A spring-loaded sleeve slides inside a lantern's lid and would fly out when the lid is opened. This part crosses the lid and stops it.

- Lid tube: 79 mm outside, 0.46 mm wall, with two opposite holes of 3.2 mm.
- Sleeve: 76 mm outside, with a slot on each side, 3.4 mm wide and 7.5 mm long. It must slide freely along the part, which therefore has to stay straight.
- Load: 18 N, shared between the two slots.
- It goes in from one side, after spring and sleeve are in place, and must stay for the lantern's life. Only the outside of the tube can be reached, and the thin wall must not be crushed.
- Hot exhaust gas, some rain.

Quantity: 50,000 a year.

Load hardly matters: 9 N at each end, 1.5 mm from the tube's wall, gives 9 × 1.5 / 2.65 = 5 MPa in a 3 mm shank. Staying straight is the real problem, because the shank is 79 mm long and 26 times its diameter. Riveting over a solid end could bow it, and then the sleeve would bind.

So the tail is hollow. A 2.2 mm bore leaves a wall of only 0.4 mm, which can be spun outward with little force. The formed edge is 4.8 mm across and can't pass back through the 3.2 mm hole. The bore ends 1 mm inside the tube's outer face, so the length on which the sleeve bears is solid.

At the other end a low head, 7 mm across and 1.2 mm high, spreads the load on the thin wall.

The pin is cold headed from C10C, a soft steel that heads and spins without cracking, and is then tinned.

CAD program (CadQuery, mm):

```python
"""Pin."""

import cadquery as cq

PIN_D = 3
CHIMNEY_R = 39.5
HEAD_R = 3.5
HEAD_H = 1.2
HOLLOW_R, HOLLOW_Z, TAIL_HEAD_R, TAIL_T = 1.1, CHIMNEY_R - 1, 2.4, 0.35
PIN_HEADED = [(0, -CHIMNEY_R - HEAD_H), (HEAD_R, -CHIMNEY_R - HEAD_H, 0.9), (HEAD_R, -CHIMNEY_R, 0.2), (PIN_D / 2, -CHIMNEY_R, 0.1)]
PIN_HOLLOW = [(HOLLOW_R, HOLLOW_Z, 0.4), (0, HOLLOW_Z)]
PIN = PIN_HEADED + [(PIN_D / 2, CHIMNEY_R, 0.1), (TAIL_HEAD_R, CHIMNEY_R, 0.1), (TAIL_HEAD_R, CHIMNEY_R + TAIL_T, 0.2),
                    (HOLLOW_R, CHIMNEY_R + TAIL_T, 0.5)] + PIN_HOLLOW


def flat_path(corners):
    """Straights through the square corners, joined by arcs."""
    line = cq.Workplane("XZ").moveTo(*corners[0])
    for a, (x, y, radius), c in zip(corners, corners[1:-1], corners[2:]):
        b = cq.Vector(x, y)
        into = (b - cq.Vector(*a[:2])).normalized()
        out = (cq.Vector(*c[:2]) - b).normalized()
        start, end = b - into * radius, b + out * radius
        line = line.lineTo(start.x, start.y).tangentArcPoint((end.x, end.y), relative=False)
    return line.lineTo(*corners[-1])


result = flat_path(PIN).close().revolve(360, (0, 0, 0), (0, 1, 0))
```
